Users change the two AAA cells of a remote control through this door, with a fingernail and no tools. It must stay shut when the remote is dropped, and must not come loose as a second piece such as a spring or screw.

The remote's back, in mm from the front end of the door's recess, the centre line and the outside face:
- recess 52.2 long, 22 wide and 1.3 deep, in a floor 1.6 thick, open to the cells from 1 to 51.2;
- on one long side the floor's edge is plain, 11 from the centre line;
- on the other, an opening 10.8 wide, centred at 25.2, reaches out to 15.3, with a fingernail notch 5.2 wide beyond it;
- cells 10.3 across lie at ±5.4, their undersides 2.05 up;
- free height inside, beside the cells: 13.

Yearly number: 100,000.

A door without loose pieces has to carry its own spring, so I mould door, hooks and latch as one piece of ABS. The plate is 1.3 mm thick and fills the recess with 0.2 mm of play all round.

On the plain side two lugs, each 6 mm wide, reach 1.6 mm behind the floor's edge. The door is hooked in there and swung shut. On the other side stands a U-shaped latch, 9 mm high, with legs about 1 mm thick. The height beside the cells is free, and long legs bend with less strain than a short tongue would. Two barbs on the outer leg catch 0.7 mm behind the opening's edge. A small lip between them meets the fingernail; I estimate 4 N to press it back, to be tested.

Two low ribs across the inside end 0.25 mm below the cells, so a drop can't throw the cells far against the plate. In the mould, blades rise through the outer face into the latch and under the barbs and lugs, and no slide is needed.

CAD program (OpenSCAD, mm):

```openscad
// Battery door. x runs from the remote's nose, so the front end of the door's recess is at x = 91.8;
// y = 0 is the centre line, with the latch at +y; z runs inward from the outside face.

$fn = 96;

DRAFT = 0.75;
REMOTE_W = 38;
REMOTE_WALL = 1.6;
CELL_Z = 7.2;
CELL_D = 10.3;
CRADLE_X = [103, 130];
DOOR_X = [92, 143.8];
DOOR_W = 21.6;
DOOR_T = 1.3;
LUG_X = [108, 126];
LUG_W = 6;
HOOK_UNDER = REMOTE_WALL + 0.2;
LATCH_X = 117;
LATCH_W = 10;
LATCH_Y = 15.1;
LATCH_Z = 9;
BARB_W = 2.2;
BARB_X = [for (s = [1, -1]) LATCH_X + s * (LATCH_W - BARB_W) / 2];

edge = DOOR_W / 2;

function xy(p) = [p[0], p[1]];
function unit(v) = v / norm(v);

// The arc of radius r that rounds the corner p between its neighbours a and b.
function corner(a, p, b, r, steps = 24) =
    let (
        u = unit(a - p),
        v = unit(b - p),
        half = acos(u * v) / 2,
        centre = p + unit(u + v) * r / sin(half),
        from = p + u * r / tan(half) - centre,
        to = p + v * r / tan(half) - centre,
        sweep = 180 - 2 * half
    )
    [for (i = [0 : steps])
        centre + (sin(sweep * (1 - i / steps)) * from + sin(sweep * i / steps) * to) / sin(sweep)];

// A closed section through points (r, z) or (r, z, corner radius).
module section(points) {
    n = len(points);
    polygon([for (i = [0 : n - 1])
        let (p = points[i])
        each len(p) > 2
            ? corner(xy(points[(i + n - 1) % n]), xy(p), xy(points[(i + 1) % n]), p[2])
            : [p]]);
}

// Extrudes a rectangle from the height root up to the height tip; it narrows toward the tip by the draft.
module rise(x0, x1, y0, y1, root, tip) {
    size = [x1 - x0, y1 - y0];
    inset = 2 * (tip - root) * tan(DRAFT);
    translate([(x0 + x1) / 2, (y0 + y1) / 2, root])
        linear_extrude(tip - root, scale = [1 - inset / size[0], 1 - inset / size[1]])
            square(size, center = true);
}

module door_plan(radius = 1) {
    translate([DOOR_X[0], -edge])
        offset(r = radius) offset(delta = -radius)
            square([DOOR_X[1] - DOOR_X[0], DOOR_W]);
}

// A section (y, z), extruded along the door.
module across_door(x, width, points) {
    translate([x, 0, 0])
        rotate([90, 0, 90])
            linear_extrude(width, center = true)
                section(points);
}

module latch() {
    y = LATCH_Y;
    z = HOOK_UNDER;
    intersection() {
        union() {
            across_door(LATCH_X, LATCH_W, [
                [edge - 0.2, 0], [edge + 1.05, 0],
                [edge + 1.15, LATCH_Z - 1, 0.5], [y - 1.7, LATCH_Z - 1, 0.5],
                [y - 1, 0], [y, 0],
                [y - 0.8, LATCH_Z, 1.2], [edge + 0.15, LATCH_Z, 1.2],
                [edge + 0.05, DOOR_T], [edge - 0.2, DOOR_T]
            ]);
            for (x = BARB_X)
                across_door(x, BARB_W, [[y - 0.6, z], [y + 0.9, z], [y + 0.9, z + 0.4], [y - 0.6, z + 2.8]]);
            across_door(LATCH_X, LATCH_W - 2 * BARB_W - 1.2,
                [[y - 0.5, 0], [y + 0.6, 0], [y + 0.6, 1], [y - 0.5, 1]]);
        }
        rise(LATCH_X - LATCH_W / 2, LATCH_X + LATCH_W / 2, 0, REMOTE_W, 0, LATCH_Z + 1);
    }
}

// Two lugs hook under one side of the opening; on the other a fingernail presses the U-shaped latch back with 4 N.
module battery_door() {
    z = HOOK_UNDER;
    union() {
        linear_extrude(DOOR_T) door_plan();
        latch();
        for (x = LUG_X)
            across_door(x, LUG_W, [
                [1.5 - edge, DOOR_T], [1.4 - edge, z + 1.1], [-1.8 - edge, z + 1],
                [-1.8 - edge, z], [-edge, z], [-edge, DOOR_T]
            ]);
        for (a = CRADLE_X)
            rise(a - 0.5, a + 0.5, -8, 8, DOOR_T, CELL_Z - CELL_D / 2 - 0.25);
    }
}

battery_door();
```
